The copper exhaust tube of a vacuum capacitor is squeezed shut after pumping, and the thin cold weld at its end, which holds the vacuum for life, needs protection from knocks and fingers. From the point where it leaves the body, the tube is round and 4 mm across for 2 mm, then flattens to a blade 6.2 mm wide and 0.3 mm thick at 5.5 mm, and ends at 6 mm; it stands square on a conical surface, 22.6 mm from the capacitor's axis, pointing 30.6° above horizontal, with the blade's width running up the slope. The cover must stay within 35 mm of that axis and below a plate 10.3 mm above the tube's exit, on a body that reaches 125 °C in still air; yearly need, 3,000.

A knock on a 0.3 mm weld can let air in, so the cover should be soft and should not press on the weld. EPDM rubber cushions a blow and bears 125 °C. It is moulded in one piece and glued on.

The pocket follows the tube: an oval of 7.1 by 4.9 mm at the mouth, then a slot about 1.8 mm wide at the blade. That leaves about 0.75 mm beside each face of the weld. It is 6.3 mm deep for a tube of 6 mm, and its sides have at least 1.5° of draft so that the core draws out.

The weld's edges need room too. Moulded rubber of this size varies by some 0.2 mm, so a close pocket, with 0.05 mm over the tip and 0.06 mm at each end of the blade, could press on the weld. `PLAY` is therefore 0.3 mm, over the tip and at each end, and 0.1 mm is left when the rubber takes 0.2 mm of it.

Outside, the cap narrows with the tube, from 8.7 by 7.9 mm at the base to a ridge at 7.6 mm. The rubber is about 0.8 mm thick at the blade's ends, 0.8 mm or more at its sides, and 1.3 mm over the tip. Leaning with the tube, it reaches 31 mm from the axis, inside the 35 allowed.

The base is flat and the cone is curved, so the sides stand up to about 0.3 mm off. The glue fills that.

The part in build123d (millimetres):

```python
"""Pinch cap. The origin is where the tube leaves the body; z runs out along the tube, x up the slope with the blade's width."""

from math import radians, tan
from build123d import *

PLAY = 0.3  # room in the pocket, round and over the tube's end; moulded rubber varies by some 0.2
EXHAUST_D = 4
PINCH_FROM, PINCH_TO, PINCH_END, PINCH_W = 2, 5.5, 6, 6.2
CAP_SLOT = 1.2
CAP_ROWS = [(0, 8.7, 7.9), (2.5, 8.65, 6.5), (5.5, 8.5, 4.2), (6.9, 8.4, 2.9), (7.6, 7.7, 1.2)]  # height, length, width
DRAFT = 1.5
SLOPE = tan(radians(DRAFT))

with BuildPart() as cap:
    for z, length, width in CAP_ROWS:
        with BuildSketch(Plane.XY.offset(z)):
            Ellipse(length / 2, width / 2)
    loft()
    for z, width in ((0, EXHAUST_D), (PINCH_FROM, EXHAUST_D), (PINCH_TO, CAP_SLOT), (PINCH_END + PLAY, CAP_SLOT)):
        room = PLAY + (PINCH_END - z) * SLOPE
        with BuildSketch(Plane.XY.offset(z)):
            Ellipse(PINCH_W / 2 + room, width / 2 + room)
    loft(ruled=True, mode=Mode.SUBTRACT)

result = cap.part
```
